**Background.** A belt-driven wrist hangs in a fork. The drive's gearbox and motor lie across the fork behind the wrist, and both must be pushed back to tension their belts. This part closes the fork behind the wrist and gives both adjusters their hold.

**Requirements** (distances back from the wrist axis; z to the left, heights from the middle)
- Fork body: front face at 140, 78 mm wide and 90 high. Its opening is 55 mm high as far back as 180. Side plates at z ±39, each with two countersunk M4 holes at 136, 28 above and below the middle.
- The wrist's tail sweeps a radius of 120.
- Gearbox: 52 mm diameter from z 39 to -8, then a 28 mm neck to the right. Its front is at 142, with 1.5 mm of travel either way. Push: 0.8 kN.
- Motor: front face at 195, 2.5 mm of travel either way, from 34 below to 26 above the middle, z -39 to 26. Push: 0.15 kN.
- Both are adjusted from the front, with the wrist tilted aside.
- Oil mist must stay out. 300 a year.

The plate is 8 mm thick and stands from 132 to 140, which leaves 12 mm to the wrist's tail. It covers the full 78 × 90 mm, so that it closes the fork and can be bedded in sealant. Each side edge has two M4 threads for the side plates.

The gearbox is near, so its M6 jack screw runs straight through the plate, at z 25 where the body is full size. Eight millimetres of thread are ample for 0.8 kN.

The motor is 55 mm behind the plate and the gearbox lies between. A 12 mm post therefore reaches back 38 mm. At 21 mm below the middle and z -28 it passes under the thin neck with 1 mm to spare, and over the lower edge of the fork body's opening with 0.5 mm. Only the last 14 mm are threaded and the rest is bored 6.6 mm, so a 30 mm screw is reached through the post from the front. Both jack threads run right through, so their screws need a nylon patch all round to keep oil mist out. On the 30 mm screw it must lie in the 10 mm next to the socket, because the tip stands clear of the thread.

Plate and post are milled from one block of 6061, which avoids a joint in the line of push.

The model, in build123d:

```python
"""Fork end plate. Carries the two jack screws; that of the motor sits at the end of a post, which passes the gearbox."""

import math
from build123d import *

CLEARANCE = {3: 3.4, 4: 4.5, 5: 5.5, 6: 6.6, 8: 9}
GEAR_JACK, SLIDE_JACK, JACK_BOSS = (0, 25), (-21, -28), (12, 38)
FORK_X = 39
FORK_H = 45
CROTCH = 132
CROTCH_T = 8
CROTCH_SCREWS = [(CROTCH + CROTCH_T / 2, v) for v in (-28, 28)]


def polar(radius, angle, centre=(0, 0)):
    return (centre[0] + radius * math.cos(math.radians(angle)), centre[1] + radius * math.sin(math.radians(angle)))


def heading(a, b):
    return math.degrees(math.atan2(b[1] - a[1], b[0] - a[0]))


def flank(side, x, at=(0, 0), turn=0):
    """A face at that distance from the middle plane; its Z points outward."""
    return Pos(at[0], at[1], side * x) * Rot(0, 0, turn) * Rot(0 if side > 0 else 180, 0, 0)


def level(z):
    return Pos(0, 0, z)


def ahead(x):
    """A face that looks along -X; its X is the piece's Z."""
    return Pos(x, 0, 0) * Rot(0, -90, 0)


def crotch(x):
    """A face of the fork that looks back; its X is the fork's Y, its Y the fork's Z."""
    return Location(Plane.YZ.offset(x))


def contour(*corners):
    """The face inside a taut band that runs anticlockwise round circles (x, y, radius)."""
    runs = []
    for (x0, y0, r0), (x1, y1, r1) in zip(corners, corners[1:] + corners[:1]):
        way = heading((x0, y0), (x1, y1)) + math.degrees(math.asin((r0 - r1) / math.hypot(x1 - x0, y1 - y0)))
        runs.append((polar(r0, way - 90, (x0, y0)), polar(r1, way - 90, (x1, y1)), way))
    edges = []
    for (x, y, r), (_, arrive, before), (leave, end, way) in zip(corners, runs[-1:] + runs, runs):
        if r:
            bend = (way - before) % 360 if r > 0 else -((before - way) % 360)
            edges.append(Edge.make_three_point_arc(arrive, polar(r, before + bend / 2 - 90, (x, y)), leave))
        edges.append(Edge.make_line(leave, end))
    return Face(Wire(edges))


def rounded(*corners):
    """The face inside a polygon (x, y, radius) whose corners are rounded; anticlockwise, negative in a hollow."""
    circles = []
    for before, (x, y, r), after in zip(corners[-1:] + corners, corners, corners[1:] + corners[:1]):
        bend = (heading((x, y), after) - heading(before, (x, y)) + 180) % 360 - 180
        circles.append((*polar(r / math.cos(math.radians(bend / 2)), heading(before, (x, y)) + bend / 2 + 90, (x, y)), r))
    return contour(*circles)


def box(x0, x1, y0, y1, r=0):
    return rounded((x0, y0, r), (x1, y0, r), (x1, y1, r), (x0, y1, r))


def disc(diameter, at=(0, 0)):
    return Pos(*at) * Face(Wire.make_circle(diameter / 2))


def pad(outline, z0, z1, face=Location(), mode=Mode.ADD):
    extrude(face * level(z0) * outline, amount=z1 - z0, dir=Plane(face).z_dir, mode=mode)


def spun(profile):
    """The solid that a profile (radius, z) sweeps about Z."""
    return Solid.revolve(Face(Wire.make_polygon([(r, 0, z) for r, z in profile])), 360, Axis.Z)


def sink(face, points, profile):
    with Locations([face * Pos(*p) for p in points]):
        add(spun([(0, 0), *profile, (0, profile[-1][1])]), mode=Mode.SUBTRACT)


def holes(face, points, diameter, depth):
    """Plain holes; one of a screw's own diameter is tapped."""
    sink(face, points, [(diameter / 2, 0), (diameter / 2, -depth)])


with BuildPart() as plate:
    pad(box(CROTCH, CROTCH + CROTCH_T, -FORK_H, FORK_H), -FORK_X, FORK_X)
    for side in (1, -1):
        holes(flank(side, FORK_X), CROTCH_SCREWS, 4, 11)
    pad(disc(JACK_BOSS[0], SLIDE_JACK), 0, JACK_BOSS[1], crotch(CROTCH + CROTCH_T))
    holes(crotch(CROTCH + CROTCH_T + JACK_BOSS[1]), [GEAR_JACK, SLIDE_JACK], 6, CROTCH_T + JACK_BOSS[1])
    holes(ahead(CROTCH), [SLIDE_JACK[::-1]], CLEARANCE[6], CROTCH_T + JACK_BOSS[1] - 14)

result = plate.part
```
